Carrier for the screw, nut and motor of a micro linear servo. Datum: board top, under the screw, mid-travel; x towards the lead, y towards the motor.

- Screw: 3.0 mm up, along x. Journals 1.4 mm (lead end) and 1.0 mm; thrust faces 15.82 mm apart, 0.12 mm end play.
- Motor: parallel, at y 4.3, same height. Can 4.0 x 12 mm, nose 2.3 x 0.8 mm. It enters from the lead end behind a 2.15 mm pinion.
- Nut: 4.0 mm long, 9 mm travel plus overrun; foot 1.9 mm wide, shoulders 2.8 mm wide and 0.74 mm below the screw.
- Cover: 0.3 mm sheet, underside at 4.45 mm, skirts 3.8 mm apart inside; the outer one runs from x -6.4 to 6.4 and has a notch 6.2 mm long and 1.5 mm high at x 0, and the inner one runs only from x 0.6 to 6.4, 0.1 mm beside the can, and leaves the rest free for the motor's seat. Tongues 3.2 mm wide lie on the end walls.
- Board: 0.8 mm thick. Slots 2.0 x 1.0 mm, along x at (-5.55, 6.91) and (-1.65, 6.91), along y at (7.3, ±1.6); holes 0.8 mm at (±1.55, -1.7).
- Loads: 4 N thrust either way; 4.5 N from the tilting nut, at stall with 2.7 N on its horn 6.6 mm above the screw.
- Damp air, 55 °C; 200,000 a year.

The end play is only 0.12 mm over nearly 16 mm, and nylon's swelling would use it up. I take acetal, injection-moulded and parted at the board's face, with two slides for the end faces and bores.

- Two rails 2.2 mm high carry the nut's shoulders. The 0.8 mm end walls stand 13.8 mm apart, so a 4 mm nut gets 9.8 mm.
- The bearings are plain holes with 0.05 mm of play. A 2.4 mm boss takes the screw's thrust at the lead end, and the front wall takes it at the other.
- The motor sits in three open hoops bored 3.9 mm, which spring onto the 4.0 mm can. The front wall's 2.28 mm hole lets the pinion through and then grips the nose, so the motor sits there without play. The screw's 0.05 mm still lets the shaft centres move a little.
- Four tapered pegs enter the slots. Two 0.88 mm pins press into the 0.8 mm holes and take the thrust; a pad on the outer rail gives them footing.
- Corner posts locate the cover.

CAD program (build123d, mm):

```python
"""Frame."""

import math
from build123d import *

AXIS_H = 3.0  # both shafts, above the board
CENTRES = 4.3
DRAFT = 0.5
HOUSING_L, HOUSING_W, HOUSING_H = 15.4, 4.5, 4.75
WALL, CAGE_WALL = 0.8, 0.7
CHANNEL_L = HOUSING_L - 2 * WALL
CHANNEL_W = 2.1
RAIL_H = 2.2  # the slider's shoulders run on the rails
POST_L, POST_CHAMFER = 1.15, 0.2
BOSS_D, BOSS_L = 2.4, 0.3
JOURNAL_PLAY, EDGE_BREAK = 0.05, 0.05
CAGE_L, CAGE_FLARE = 8.15, 5  # the outer side spreads by CAGE_FLARE degrees
CAGE_R = 2.75
CAGE_LIP_H, CAGE_FRONT_H = 1.9, 1.15
HOOP_W, WINDOW_L, WINDOW_SILL, RIB_W = 1.0, 2.2, 3.9, 0.9
LEG_L, LEG_X, LEG_ARCH = 5.2, -3.6, 0.2
PEG_L, PEG_W, PEG_H, PEG_TAPER = 1.3, 0.8, 0.7, 3
REAR_PEG_Y = 1.6
PIN_PITCH, PIN_Y, PIN_HOLE = 3.1, -1.7, 0.8
PIN_D = PIN_HOLE + 0.08  # pressed into the board, so that the pins take the thrust and the motor's solder doesn't
GAP = 0.05  # where one piece locates another
SEAM = 0.15  # between the cover's cut edges and the frame
CAGE_GRIP = 0.1  # the open hoops spring apart by this much
PILOT_GRIP = 0.02  # the motor's nose sits in the front wall without play
COVER_T, COVER_R = 0.3, 0.3
COVER_W = 4.4
TONGUE_W = COVER_W - 2 * (COVER_T + COVER_R)
NOTCH_L, NOTCH_H = 6.2, 1.5
THREAD_D = 1.4
SEAT_D = 1.0
LEAD_IN = 0.1
MOTOR_D = 4.0
NOSE_D = 2.3
LOW = (Align.CENTER, Align.CENTER, Align.MIN)
HIGH = (Align.CENTER, Align.CENTER, Align.MAX)
ALONG_X = Rot(0, 90, 0)


def tan(degrees):
    return math.tan(math.radians(degrees))


LEG_Y = CENTRES + CAGE_R + AXIS_H * tan(CAGE_FLARE)
LEG_PEGS = [(LEG_X + side * (LEG_L - PEG_L) / 2, LEG_Y - PEG_W / 2) for side in (-1, 1)]
REAR_PEGS = [((HOUSING_L - PEG_W) / 2, side * REAR_PEG_Y) for side in (-1, 1)]
PINS = [(side * PIN_PITCH / 2, PIN_Y) for side in (-1, 1)]
WINDOWS_X = [-HOUSING_L / 2 + CAGE_L - HOOP_W - WINDOW_L / 2 - k * (HOOP_W + WINDOW_L) for k in range(2)]


def cage_section(floor):
    """The motor cage seen along the shaft, from the housing's inner rail to its flared outer side, above floor."""
    with BuildSketch() as section:
        with Locations((CENTRES, AXIS_H)):
            Circle(CAGE_R)
        Polygon((CENTRES - CAGE_R, 0), (LEG_Y, 0), (CENTRES + CAGE_R, AXIS_H), (CENTRES - CAGE_R, AXIS_H), align=None)
        split(bisect_by=Plane.XZ.offset(-floor), keep=Keep.BOTTOM)
    return section.sketch


def bore(d, depth, lead=LEAD_IN):
    """A hole along -x from the origin, with a lead-in at its mouth."""
    with BuildPart() as hole:
        with BuildSketch():
            Polygon((0, 0), (0, d / 2 + lead), (-lead, d / 2), (-depth, d / 2), (-depth, 0), align=None)
        revolve(axis=Axis.X)
    return hole.part


def frame_bores():
    """The screw's rear and front bearing, the motor's seat and the pilot for its nose."""
    front = -HOUSING_L / 2
    return [Pos(-front + BOSS_L, 0, AXIS_H) * bore(THREAD_D + JOURNAL_PLAY, BOSS_L + WALL + GAP, EDGE_BREAK),
            Pos(front, 0, AXIS_H) * Rot(0, 0, 180) * bore(SEAT_D + JOURNAL_PLAY, WALL + GAP, EDGE_BREAK),
            Pos(front + CAGE_L, CENTRES, AXIS_H) * bore(MOTOR_D - CAGE_GRIP, CAGE_L - CAGE_WALL),
            Pos(front + CAGE_WALL, CENTRES, AXIS_H) * bore(NOSE_D - PILOT_GRIP, CAGE_WALL)]


front, rear = -HOUSING_L / 2, HOUSING_L / 2
seat_h = HOUSING_H - COVER_T
with BuildPart() as frame:
    # rails, which carry the slider and the cover's skirts
    with BuildSketch(Plane.YZ):
        Trapezoid(CHANNEL_W + 2 * (WALL + GAP / 2), RAIL_H, 90 - DRAFT, align=(Align.CENTER, Align.MIN))
    extrude(amount=rear, both=True)
    # end blocks, whose corner posts locate the cover
    with BuildSketch(Plane.XZ):
        for side in (-1, 1):
            foot = rear - POST_L
            corners = [(side * foot, 0), (side * rear, 0), (side * rear, HOUSING_H), (side * (foot + HOUSING_H * tan(DRAFT)), HOUSING_H)]
            Polygon(*corners[::side], align=None)
    blocks = extrude(amount=HOUSING_W, both=True, mode=Mode.PRIVATE)
    with BuildSketch(Plane.YZ):
        Trapezoid(HOUSING_W + 2 * GAP, HOUSING_H, 90 - DRAFT, align=(Align.CENTER, Align.MIN))
        chamfer(vertices().group_by(Axis.Y)[-1], POST_CHAMFER)
    add(blocks & extrude(amount=rear, both=True, mode=Mode.PRIVATE))
    with Locations((0, 0, seat_h)):
        Box(HOUSING_L, TONGUE_W + 2 * GAP, COVER_T, align=LOW, mode=Mode.SUBTRACT)
    # the slider's way runs on to the end walls
    with Locations((0, 0, RAIL_H)):
        Box(CHANNEL_L, TONGUE_W + 2 * GAP, HOUSING_H, align=LOW, mode=Mode.SUBTRACT)
    # pad that fills the notch in the cover
    with Locations((0, -COVER_W / 2, 0)):
        Box(NOTCH_L - 2 * SEAM, WALL, NOTCH_H - SEAM, align=(Align.CENTER, Align.MIN, Align.MIN))
    # motor cage, its front wall and its leg
    with BuildSketch(Plane.YZ.offset(front)):
        add(cage_section(CAGE_LIP_H))
    extrude(amount=CAGE_L)
    with BuildSketch(Plane.YZ.offset(front)):
        add(cage_section(CAGE_FRONT_H))
    extrude(amount=CAGE_WALL)
    with BuildSketch(Plane.YZ.offset(LEG_X)):
        Polygon((LEG_Y - PEG_W, 0), (LEG_Y, 0), (LEG_Y - CAGE_LIP_H * tan(CAGE_FLARE), CAGE_LIP_H), (LEG_Y - PEG_W - CAGE_LIP_H * tan(CAGE_FLARE), CAGE_LIP_H), align=None)
    extrude(amount=LEG_L / 2, both=True)
    with Locations((LEG_X, LEG_Y, 0)):
        Box(LEG_L - 2 * PEG_L, 4 * PEG_W, LEG_ARCH, align=LOW, mode=Mode.SUBTRACT)
    # four windows leave three hoops and a rib
    with BuildSketch(Plane.XY.offset(WINDOW_SILL)):
        with Locations(*[(x, CENTRES + side * (RIB_W + CAGE_R) / 2) for x in WINDOWS_X for side in (-1, 1)]):
            Rectangle(WINDOW_L, CAGE_R)
    extrude(amount=CAGE_R, mode=Mode.SUBTRACT)
    # the foot's channel, cored from below
    with BuildSketch():
        Rectangle(CHANNEL_L, CHANNEL_W + GAP)
    extrude(amount=RAIL_H, taper=DRAFT, mode=Mode.SUBTRACT)
    # thrust boss, the screw's bearings and the motor's seat
    with Locations(Pos(rear, 0, AXIS_H) * ALONG_X):
        Cylinder(BOSS_D / 2, BOSS_L, align=LOW)
    add(frame_bores(), mode=Mode.SUBTRACT)
    # four pegs and the two pressed pins
    with BuildSketch():
        with Locations(*LEG_PEGS):
            Rectangle(PEG_L, PEG_W)
        with Locations(*REAR_PEGS):
            Rectangle(PEG_W, PEG_L)
    extrude(amount=-PEG_H, taper=PEG_TAPER)
    with Locations(*PINS):
        Cylinder(PIN_D / 2, PEG_H, align=HIGH)
    chamfer(frame.edges().filter_by(GeomType.CIRCLE).group_by(Axis.Z)[0], 2 * LEAD_IN, LEAD_IN)

result = frame.part
```
